The front of a toy robot's touch sensor: it closes the housing and guides a sprung plunger. Distances run forward from the lower housing's front edge; heights from the plunger's axis.

- Housing: 23 mm wide, 22 mm high, corners R4. Its upper half ends 10 mm further forward than the lower.
- A lip, 13 mm wide, juts 1.5 mm from the upper half, its top at +9.6 mm.
- A tongue, 15.4 mm wide, juts 7.7 mm from the lower half, its underside at -9 mm. Two screws enter it from below at 5 mm, 5.6 mm to each side; their heads are 4.2 mm across and 1.8 mm high.
- A board 19 mm wide reaches to 16.9 mm.
- Plunger: 8.1 mm across, with a 10 mm flange that must stop at 17.7 mm under 0.1 N.
- No screws of its own; 100,000 a year.

With no screws of its own, the cap has to be locked by the two that hold the housing. I give it a long chin that slides under the tongue, with two 4.3 mm holes for their heads. Once driven, the heads sit in the chin and it can't slide off. The chin is 1.8 mm thick there and lies 0.14 mm below the tongue, so the 1.8 mm heads end 0.15 mm short of its underside. Above, a shorter hood rests on the housing's lip and can't be pressed in.

The front wall is 1.3 mm thick, with its inner face at 17.7 mm, where the flange stops. Its 8.4 mm hole guides the 8.1 mm plunger and holds back the 10 mm flange. The side walls are 1.2 mm and clear the board.

ABS, injection moulded, is stiff enough for a 0.1 N spring. The mould opens along the plunger's axis, and one slide forms the holes in the chin. The chin's upper edges lean 3 degrees, because the mould's halves shut on each other there.

The model, in build123d:

```python
"""Touch cap. Forward is -y: the lower housing's front edge lies at y = -12.5, the plunger's axis at x = z = 0."""

from math import radians, tan
from build123d import *

DRAFT, CORE_DRAFT = 0.6, 1
SHUT_OFF = 3                            # the edges of an opening lean so far where the mould's halves shut on each other
CORNER_R = 0.6
WALL = 1.3
HEAD_ROOM = 4.5
SENSOR_W = 23
SENSOR_H = 22
SENSOR_R = 4
SENSOR_REAR = 12.5
SENSOR_FRONT = -31.5
CAP_SEAM = -22.5
SKIRT_SEAM = -12.5
CAP_EDGE = 1.5
PLUNGER_D = 8
SENSOR_SCREWS = ((-5.6, -17.5), (5.6, -17.5))
TONGUE_W = 15.4
Z = Vector(0, 0, 1)
LEAN, CORE_LEAN, SHUT_LEAN = [tan(radians(angle)) for angle in (DRAFT, CORE_DRAFT, SHUT_OFF)]


def disc(d, at=(0, 0)):
    with BuildSketch() as s:
        with Locations(at):
            Circle(d / 2)
    return s.sketch


def oblong(length, width, radius=0, at=(0, 0)):
    with BuildSketch() as s:
        with Locations(at):
            RectangleRounded(length, width, radius) if radius else Rectangle(length, width)
    return s.sketch


def outline(*points):
    with BuildSketch() as s:
        Polygon(*points, align=None)
    return s.sketch


def drafted(sketch, z0, z1, edge=0, taper=DRAFT):
    """The sketch drawn from z0 to z1, narrowing on its way; edge rounds its far rim."""
    with BuildPart() as p:
        extrude(sketch, abs(z1 - z0), dir=Z)
        if taper:
            draft(p.faces().filter_by(lambda f: abs(f.normal_at().Z) < 0.5), Plane.XY, taper)
        if edge:
            fillet(p.edges().group_by(Axis.Z)[-1], edge)
        if z1 < z0:
            mirror(about=Plane.XY, mode=Mode.REPLACE)
    return Pos(0, 0, z0) * p.part


def straight(sketch, z0, z1):
    return drafted(sketch, z0, z1, taper=0)


def sensor_section(by=0):
    """The sensor's cross section, in x and z, widest at its seam."""
    w, h = SENSOR_W / 2 - by, SENSOR_H / 2 - by
    narrow = w - h * LEAN
    with BuildSketch() as s:
        Polygon((w, 0), (narrow, h), (-narrow, h), (-w, 0), (-narrow, -h), (narrow, -h), align=None)
        fillet([v for v in s.vertices() if abs(v.Y) > 1], SENSOR_R - by)
    return s.sketch


def sensor_tube(y0, y1, by=0, taper=0, edge=0):
    return Plane.XZ * drafted(sensor_section(by), -y0, -y1, edge, taper)


TONGUE_Z, SENSOR_FLOOR = 2 - SENSOR_H / 2, 1 - SENSOR_H / 2       # the tongue's underside, and a level within the chin's wall


def over_chin(by=0):
    """All that lies above the edge of the cap's chin, which rises toward the hood; by: so much more all round."""
    foot, rise = SKIRT_SEAM - 0.05, (SKIRT_SEAM - CAP_SEAM) * SHUT_LEAN
    return Plane.YZ * straight(outline((CAP_SEAM - by, rise - by), (foot, -by), (SENSOR_REAR, -by), (SENSOR_REAR, SENSOR_H), (CAP_SEAM - by, SENSOR_H)), -2 * SENSOR_W, 2 * SENSOR_W)


def cap_blank():
    return sensor_tube(SKIRT_SEAM - 0.05, SENSOR_FRONT, taper=DRAFT, edge=CAP_EDGE)


def make_sensor_cap():
    """A hood, which rests on the top's lip, and a longer chin; the heads of the two screws sit in the chin and lock it."""
    with BuildPart() as p:
        add(cap_blank())
        add(sensor_tube(SKIRT_SEAM, SENSOR_FRONT + WALL, WALL - 0.1, DRAFT, CORNER_R), mode=Mode.SUBTRACT)
        add(over_chin(0.05), mode=Mode.SUBTRACT)
        pad = oblong(TONGUE_W + 0.8, TONGUE_Z - SENSOR_FLOOR + 0.2, at=(0, (TONGUE_Z + SENSOR_FLOOR) / 2 - 0.1))
        add(Plane.XZ * drafted(pad, -SENSOR_FRONT - 1, 0.05 - SKIRT_SEAM))       # the chin is thicker under the tongue
        for at in SENSOR_SCREWS:
            add(straight(disc(HEAD_ROOM - 0.2, at), -SENSOR_H, TONGUE_Z + 1), mode=Mode.SUBTRACT)
    return p.part


with BuildPart() as p:
    add(make_sensor_cap())
    add(Plane.XZ * straight(disc(PLUNGER_D + 0.4), 0, -SENSOR_FRONT), mode=Mode.SUBTRACT)

result = p.part
```
